The lift actuator of a mower hangs by its eye from a folded steel tower. Design the pin it hangs on. It must come out by hand for service.

Going inward from the datum, the outer end of the first sleeve, the pin passes:

- a sleeve, 0 to 25.5 mm, bore 12.25
- the eye, 26 to 56 mm, bore 12
- a second sleeve, 56.5 to 82 mm, bore 12.25
- the tower's plate, 82 to 86 mm, hole 12.5

Each sleeve is welded to the tower's plate beside it. The pin goes in through a 21 mm hole in the tower's other plate, which lies just outside the datum. The actuator pushes with up to 4 kN, and the eye swings about 3 degrees as it works. Rain and dust reach the pin. One per machine, 200 a year.

A headed pin with a clip comes out without tools that a farm lacks. The shank is 11.94 mm, so it slides through the 12 mm eye.

The eye loads it over 30 mm between sleeves 31 mm apart. With 4 kN the bending moment is 4,000 × (31/4 − 30/8) = 16 N m, or 16,000 / 167 = 96 MPa. C45 carries that with room to spare, and the swing is too small to need a bush.

The head is 18 mm across and 3 mm thick. It passes the 21 mm hole and rests on the first sleeve. At the far end, a groove of 10 mm diameter starts 86.3 mm from the head, just beyond the plate, for a standard retaining clip. The pin ends 4.5 mm after that point with a chamfer, which helps it find the holes.

It is turned from bar in one setting and zinc-plated.

CAD program (build123d, mm):

```python
"""Tower pin. z = 0 is the brief's datum, under the head; the shank runs inward along -z."""

from math import atan2, cos, degrees, dist, hypot, radians, sin, tan
from build123d import *

CLIP_R = 5
CLIP_GROOVE = 1.25
LIFT_LUG_T = 6
TOWER_W = 90
TOWER_T = 4
EYE_W = 30
PIN_D = 12
PIN_HEAD = 3
PIN_GRIPS = (TOWER_W - TOWER_T, EYE_W + 1 + 2 * LIFT_LUG_T)


def polar(r, angle, centre=(0, 0)):
    return centre[0] + r * cos(radians(angle)), centre[1] + r * sin(radians(angle))


def heading(a, b):
    return degrees(atan2(b[1] - a[1], b[0] - a[0]))


def turn_at(a, b, c):
    """How far the way a, b, c turns left at b."""
    return (heading(b, c) - heading(a, b) + 180) % 360 - 180


def rounded(corners):
    """A face through corners (x, y) or (x, y, radius)."""
    runs = []
    for a, b, c in zip(corners[-1:] + corners[:-1], corners, corners[1:] + corners[:1]):
        r, turn = (b[2] if len(b) > 2 else 0), turn_at(a, b, c)
        back = r * tan(radians(abs(turn) / 2))
        middle = polar(hypot(back, r) - r, heading(a, b) + turn / 2 + (90 if turn > 0 else -90), b)
        runs.append((polar(-back, heading(a, b), b), middle, polar(back, heading(b, c), b)))
    edges = [Edge.make_three_point_arc(*run) for run in runs if dist(run[0], run[2]) > 1e-6]
    edges += [Edge.make_line(p[2], q[0]) for p, q in zip(runs, runs[1:] + runs[:1]) if dist(p[2], q[0]) > 1e-6]
    return Face(Wire(edges))


def turned(*corners, mode=Mode.ADD):
    """Revolves the half section (r, z) about z."""
    revolve(Plane.XZ * rounded(list(corners)), Axis.Z, mode=mode)


def clevis_corners(grip):
    """A head, the shank, and the groove for a DIN 6799 clip."""
    r, groove = PIN_D / 2 - 0.03, -grip - 0.3
    return [(0, PIN_HEAD), (8.5, PIN_HEAD), (9, PIN_HEAD - 0.5), (9, 0), (r, 0), (r, groove), (CLIP_R, groove), (CLIP_R, groove - CLIP_GROOVE),
            (r, groove - CLIP_GROOVE),
            (r, groove - 3.7), (r - 0.8, groove - 4.5), (0, groove - 4.5)]


grip = PIN_GRIPS[0]

with BuildPart() as p:
    turned(*clevis_corners(grip))

result = p.part
```
